A glove's air hose plugs into a table-top pump unit through this socket, by hand and many times over, at −65 to 150 kPa. Measured inward along the socket's axis from the wall's outer face, the plug has two lugs 9.7 mm across, 3 mm wide and 1.3 mm thick, starting at 1.5 mm, on an 8.1 mm neck that ends with them, and an O-ring of 5 x 1.5 mm at 5.6 mm on a 7.4 mm spigot that ends at 8.2 mm; it locks by a quarter turn. The 2.5 mm wall has a 12.2 mm hole, split across the axis between two case halves, with ribs from 5.15 mm inward that can carry thrust. Two lower ribs, 7 to 8 mm to each side of the axis, reach from the wall to 6.1 mm; their tops, 7.7 mm below the axis, can stop rotation. At 13 mm a tube of 3 mm bore leaves to the right for a valve and one of 2.5 mm bore to the left for a pressure sensor. Yearly need: 30,000.

At stall the air pushes the plug out with 45 mm² x 0.15 MPa = 7 N, and the lock rubs at every use. Acetal wears well and moulds the barbs sharply.

- **Lock:** the lugs enter through two slots and turn behind a lip 1.3 mm thick. Their windows are open to the outside, so the two mould halves form them without a collapsing core. The windows' far edges end the turn.
- **Seal:** the mouth is 8.4 mm wide, more than the O-ring's 8 mm, so the lock's edges can't nick it. A cone then leads it into the 7.6 mm bore.
- **Flange:** 22 x 15 x 2 mm, caught between wall and ribs. Being rectangular, it can't turn with the plug.
- **Branches:** a barb on each side, with a 1.6 mm passage for the flow and 1 mm for the sensor, which needs hardly any.

The mould parts through the barbs. Slides core the socket and both passages.

CAD program (FreeCAD, mm):

```python
"""Air port. Socket for the hose plug along +y, with a barb on the right for the valve and one on the left for the pressure sensor."""

import math

import FreeCAD as App
import Part
from FreeCAD import Vector

TUBE_BORE = 3
TUBE_PASSAGE = 1.6
SENSE_BORE = 2.5
SENSE_PASSAGE = 1
BARB_L = 6
RIB_DRAFT = 0.6
PORT_D, PORT_MOUTH, PORT_BORE, PORT_DEPTH, PORT_CROSS, PORT_END, PORT_ARM = 12, 8.4, 7.6, 8.5, 13, 16, 5  # from the front wall inward
FLANGE_AT = 3
FLANGE_T = 2
FLANGE_W = 22
FLANGE_H = 15
CATCH_AT, CATCH_L, CATCH_W, CATCH_D, CATCH_PLAY = 1.5, 1.3, 3, 9.7, 0.2  # bayonet: two lugs on the plug turn a quarter behind the port's lip

ORIGIN = Vector(0, 0, 0)
X, Y, Z = Vector(1, 0, 0), Vector(0, 1, 0), Vector(0, 0, 1)


def outline(corners):
    """A face through corners (x, y)."""
    points = [Vector(x, y, 0) for x, y in corners]
    return Part.Face(Part.makePolygon(points + points[:1]))


def barb(start, bore, shoulder_from=None):
    """A hose barb along +x for a hose of that bore, as a half section; its shoulder may reach back to shoulder_from."""
    r = bore / 2
    back = [(start, 0)] if shoulder_from is None else [(shoulder_from, 0), (shoulder_from, r + 0.8), (start, r + 0.8)]
    return outline([*back, (start, r + 0.2), (start + 2.5, r + 0.2), (start + 2.5, r + 0.45), (start + BARB_L, r + 0.08), (start + BARB_L, 0)])


def nipple(start, bore, shoulder_from=None):
    return barb(start, bore, shoulder_from).revolve(ORIGIN, X, 360)


def bayonet_bar(d, width, start, end):
    """Two lugs along +y, to left and right, or the ways for them."""
    bar = Part.makeBox(d + 1, end - start, width, Vector(-(d + 1) / 2, start, -width / 2))
    return bar.common(Part.makeCylinder(d / 2, end - start, Vector(0, start, 0), Y))


def port_bore():
    """The mouth is wider than the O-ring, so that the bayonet's edges can't nick it."""
    mouth, bore = PORT_MOUTH / 2, PORT_BORE / 2
    profile = outline([(0, 0), (mouth + 0.3, 0), (mouth, 0.3), (mouth, FLANGE_AT), (bore + 0.04, FLANGE_AT + 1), (bore - 0.04, PORT_DEPTH), (1.5, PORT_DEPTH),
                       (1.4, PORT_CROSS + 1.5), (0, PORT_CROSS + 1.5)])
    ways = bayonet_bar(CATCH_D + 2 * CATCH_PLAY, CATCH_W + 2 * CATCH_PLAY, 0, FLANGE_AT)
    return profile.revolve(ORIGIN, Y, 360).fuse(ways).removeSplitter()


def flange():
    """The flange is thickest at z = 0 and drafted both ways."""
    sections = []
    for z in (-FLANGE_H / 2, 0, FLANGE_H / 2):
        inset = abs(z) * math.tan(math.radians(RIB_DRAFT))
        x = FLANGE_W / 2 - inset
        y0, y1 = FLANGE_AT + inset, FLANGE_AT + FLANGE_T - inset
        sections.append(Part.makePolygon([Vector(-x, y0, z), Vector(x, y0, z), Vector(x, y1, z), Vector(-x, y1, z), Vector(-x, y0, z)]))
    return Part.makeLoft(sections, True, True)


r = PORT_D / 2
part = outline([(0, 0), (r, 0), (r, PORT_DEPTH + 1.5), (3, PORT_DEPTH + 1.5), (3, PORT_END), (0, PORT_END)]).revolve(ORIGIN, Y, 360)
for turn in (0, 180):  # a window for each lug's quarter turn; its far edge is the stop
    window = Part.makeBox((CATCH_W + CATCH_D) / 2 + 0.1 + CATCH_PLAY, CATCH_L + 2 * CATCH_PLAY, r,
                          Vector(-CATCH_W / 2 - 0.1, CATCH_AT - CATCH_PLAY, 0))
    window.rotate(ORIGIN, Y, turn)
    part = part.cut(window)
part = part.fuse(flange())
for turn, bore in ((0, TUBE_BORE), (180, SENSE_BORE)):
    hose_nipple = nipple(PORT_ARM, bore, 0)
    hose_nipple.rotate(ORIGIN, Z, turn)
    hose_nipple.translate(Vector(0, PORT_CROSS, 0))
    part = part.fuse(hose_nipple)
part = part.removeSplitter().cut(port_bore())
for direction, d in ((X, TUBE_PASSAGE), (-X, SENSE_PASSAGE)):
    part = part.cut(Part.makeCylinder(d / 2, PORT_ARM + BARB_L, Vector(0, PORT_CROSS, 0), direction))

result = part.removeSplitter()
Part.show(result)
```
